- Swings the rubber front flap of a sweeper's roller hood through 90°, to let drinks cans in.
- Positions are along the shaft from the hood's middle, left positive.
- Plastic bushes for a 12 mm shaft sit in lugs from 255 to 263 mm on each side. Their 1 mm flanges are outside.
- A worm gearmotor on the left has a hollow 12 mm output from 264.5 to 297 mm, with an M4 set screw at 292.5 mm.
- The flap is 500 mm wide and 4 mm thick, backed by a 2 mm steel strip. Both have 5.5 mm holes at −200, 0 and 200 mm.
- Torque: 1.5 N m, 3 N m at stall.
- It hangs 94 mm over the road in water, salt and grit.
- 200 a year.

Bushes and motor both ask for 12 mm, so one plain diameter runs from end to end. At stall the twist stresses the full section with 16 × 3000 / (π × 12³) = 9 MPa, and the edges of the tapped holes with a few times that. Strength is no issue, and the choice of 304 is about rust, which would seize the bushes.

With no shoulders to turn, the part is bright bar at 11.96 mm, sawn to 563 mm. It ends flush with the motor's output on the left and reaches 3 mm past the lug on the right. It can be threaded in from one side after the lugs are welded. The motor's set screw then keeps it from wandering.

Three M5 holes are tapped straight across it at −200, 0 and 200 mm. Screws through strip and rubber thread directly into the shaft, so no nuts are needed. A worn flap comes off with one key.

CAD program (CadQuery, mm):

```python
"""Flap shaft."""

import cadquery as cq

SHEET = 3
HOOD_Y = 252
FLAP_SCREWS = (-200, 0, 200)
FLAP_SHAFT_D = 12
FLAP_LUG_T = 8
FLAP_MOTOR_Y = HOOD_Y + SHEET + FLAP_LUG_T

shaft = (
    cq.Workplane("XY")
    .workplane(offset=-FLAP_MOTOR_Y - 3)
    .circle((FLAP_SHAFT_D - 0.04) / 2)
    .extrude(2 * FLAP_MOTOR_Y + 37)
)

screw_holes = (
    cq.Workplane("YZ")
    .pushPoints([(0, y) for y in FLAP_SCREWS])
    .circle(5 / 2)
    .extrude(FLAP_SHAFT_D, both=True)
)

result = shaft.cut(screw_holes)
```
